Base plate of a floor scrubber's welded frame; 200 a year, wet. Datum: centre line; x left, y aft, mm. Tabs 20 long locate uprights on it: 7.94 thick, along y, at (±240, −28 and 42), (−120 and −20, −89), (−104 and −60, 100); 6.35 thick at (±217.8, −95 and 40), and across at (−107 and −57, 284). M8 rods pass at (±193, 142), 22 mm grommets at (±200, 96). M5 screws enter at (32 and 168, −90), (242 and 298, −138). A plastic body strays 1% from (−70, 150); its M6 screws stand at (±282, 150), (±286, 285). Posts stand at x ±314, y −147 to −120; a console 416 wide at y 366 to 402. An actuator's pin, 36 long, passes at (−82, 377). Tyres begin at x ±260, span y −73 to 87 at the plate's height, and push up 1,700 N, 45 outside the uprights at ±240.

Everything stands on this plate, so it has to place the other pieces as well as carry them. I laser-cut it from 7.94 mm S235: at this volume a cut outline needs no tool, and fourteen slots, 0.2 mm larger than their tabs, replace many of a welding jig's stops.

The wheel load bends it at the axle uprights: 1,700 N × 45 mm = 76 N m. With the two slots taken out of a 124 mm foot, 84 mm is left, and the stress is 87 MPa against 235.

The outline follows its neighbours. It narrows to ±252 beside the tyres, 8 mm clear of them. It reaches ±314 for the posts and ±302 for the body's screws, and ends 8 to 10 mm outside the console for the weld. The body's screw openings grow with distance from the datum, from 11.6 × 6.6 to 14.6 × 9.6 mm. A notch 52 mm wide, open to the rear, lets the actuator's rod and pin through. The M5 holes are tapped.

The model, in CadQuery:

```python
"""Floor plate."""

import math
import cadquery as cq

MID = 4.76
PLATE = 6.35
HEAVY = 7.94
TAB_L, TAB_PLAY = 20, 0.2  # tabs in slots locate the plates for welding
SIDES = (-1, 1)  # right, left
HALF = 310
PANEL_X = HALF + 4
AXLE_X = 244
AXLE_Y = 7
AXLE_TABS = (-35, 35)
TOWER_X = -70
TOWER_HALF = 54
TOWER_TABS = (-89, 395)
RAIL_X = 221
RAIL_TABS = (-95, 40)
STRAY, DATUM = 0.01, (-70, 150)
BODY_SCREWS = [(s * x, y) for s in SIDES for x, y in ((282, DATUM[1]), (286, 285))]
GROMMETS = {"Large": (38, 41, 44), "Small": (22, 25, 30), "Plate": (19, 22, 26), "Stem": (11, 14, 18)}  # bore, hole, flange
BATTERY_Y = 142
ROD_X = 193
PUMP_AT, STRAINER_AT, RISER_AT = (100, -90), (270, -138), (200, 96)  # the strainer hangs under the left flank, where a hand reaches it
FLOOR_UNIT_HOLES = {"pump": 136, "strainer": 56}
LUG_H = 20
BEAM_X = -82
ARM_Y = 100
HANGER_X = 26
FORK_Y = 281
FORK_TABS = (-25, 25)
ARM_EYE = cq.Vector(BEAM_X, 377)
FRAME_Y = ARM_EYE.y + LUG_H
FRAME_HALF = 208
WEB_Y = FRAME_Y + MID


def mirrored(half):
    return half + [(-x, y) for x, y in half[::-1]]


def rounded_window(at, width, height, radius):
    return cq.Workplane("XY").center(*at).rect(width, height).extrude(HEAVY).edges("|Z").fillet(radius)


def stray_window(at):
    """The opening for an M6 screw of the body, which lets it stray from the datum."""
    width, height = [6.6 + math.ceil(2 * STRAY * abs(p - q)) for p, q in zip(at, DATUM)]
    return rounded_window(at, width, height, 3)


def floor_unit_holes(unit, at):
    return [(at[0] + s * FLOOR_UNIT_HOLES[unit] / 2, at[1]) for s in SIDES]


half = [(222, -125), (238, -152), (PANEL_X, -152), (PANEL_X, -92), (AXLE_X + 8, -80), (AXLE_X + 8, 112), (302, 128), (302, 320), (FRAME_HALF + 8, 332), (FRAME_HALF + 8, WEB_Y + 10)]

heavy_slots = []
for s in SIDES:
    heavy_slots += [(s * (AXLE_X - HEAVY / 2), AXLE_Y + y) for y in AXLE_TABS]
    heavy_slots += [(TOWER_X + s * (TOWER_HALF - HEAVY / 2), TOWER_TABS[0]), (BEAM_X + s * (HANGER_X - HEAVY / 2), ARM_Y)]
rail_slots = [(s * (RAIL_X - PLATE / 2), y) for s in SIDES for y in RAIL_TABS]
fork_slots = [(BEAM_X + x, FORK_Y + PLATE / 2) for x in FORK_TABS]

floor = (
    cq.Workplane("XY")
    .polyline(mirrored(half))
    .close()
    .extrude(HEAVY)
    .edges("|Z")
    .fillet(6)
    .faces(">Z")
    .workplane(origin=(0, 0, 0))
    .pushPoints([(s * ROD_X, BATTERY_Y) for s in SIDES])
    .hole(9)
    .pushPoints([(s * RISER_AT[0], RISER_AT[1]) for s in SIDES])
    .hole(GROMMETS["Plate"][1])
    .pushPoints(floor_unit_holes("pump", PUMP_AT) + floor_unit_holes("strainer", STRAINER_AT))
    .hole(5)
    .pushPoints(heavy_slots)
    .rect(HEAVY + TAB_PLAY, TAB_L + TAB_PLAY)
    .cutThruAll()
    .pushPoints(rail_slots)
    .rect(PLATE + TAB_PLAY, TAB_L + TAB_PLAY)
    .cutThruAll()
    .pushPoints(fork_slots)
    .rect(TAB_L + TAB_PLAY, PLATE + TAB_PLAY)
    .cutThruAll()
)
floor = floor.cut(rounded_window((BEAM_X, ARM_EYE.y + 19), 52, 110, 6))  # the squeegee's actuator passes
for at in BODY_SCREWS:
    floor = floor.cut(stray_window(at))

result = floor
```
